Below the front bar of an outdoor awning hangs a strip that carries the shade further down toward the paving; one is needed for each awning, 4,000 a year. Measured down from the bar's axis, which stops 145 mm above the paving, the strip is sewn to the flag of a cord, 1,337 mm long, that lies in the bar's lower groove; the flag ends at 38 mm and can be sewn from 28 mm down. The guides on either side stand 1,350 mm apart, their feet are 10 mm high, and the strip trails over fixed tubes each time the bar is raised, in sun and occasional rain.

The strip must hang straight, bend over the tubes and not fade, so it is solution-dyed acrylic of 300 g/m², 0.5 mm thick. It weighs only 1.33 × 0.064 × 300 = 26 g. The cut seals its edges, and no hem is needed.

It is 1,330 mm wide, which leaves 10 mm to the guide on each side. It starts at 28 mm and so overlaps the flag by 10 mm for the seam. Its lower edge hangs 92 mm under the bar's axis. With the bar at its lowest that is 53 mm above the paving and 43 mm above the feet, so it doesn't drag.

Eighteen small V-shaped notches divide the lower edge into nineteen equal lengths of 70 mm.

CAD program (CadQuery, mm):

```python
"""Valance."""

import cadquery as cq

WIDTH = 1400
ROLLER_END = 31
ROLLER_L = WIDTH - 2 * ROLLER_END
GROOVE_D = 5.6
TUBE_D = 40
BAR_GROOVE_R = (TUBE_D + GROOVE_D) / 2
CLOTH_T = 0.5
CLOTH_W = ROLLER_L - 8  # as wide as the awning's main cloth, which winds on a roller between two flanges
CORD_WALL = 1
CORD_LIFT = 0.25
SEAM_START = 5
VALANCE_DROP = 92  # under the middle of the bar
SCALLOPS, NOTCH_W, NOTCH_H = 19, 9, 9

BEAD_R = BAR_GROOVE_R + CORD_LIFT
ON_FLAG = (CORD_WALL + CLOTH_T) / 2
VALANCE_TOP = -BEAD_R - SEAM_START  # about the bar's axis
NOTCHES = [k * CLOTH_W / SCALLOPS for k in range(1, SCALLOPS)]

outline = [(VALANCE_TOP, 0), (-VALANCE_DROP, 0)]
for z in NOTCHES:
    outline += [
        (-VALANCE_DROP, z - NOTCH_W / 2),
        (-VALANCE_DROP + NOTCH_H, z),
        (-VALANCE_DROP, z + NOTCH_W / 2),
    ]
outline += [(-VALANCE_DROP, CLOTH_W), (VALANCE_TOP, CLOTH_W)]

valance = (
    cq.Workplane("YZ")
    .workplane(offset=ON_FLAG - CLOTH_T / 2)
    .polyline(outline)
    .close()
    .extrude(CLOTH_T)
)

result = valance
```
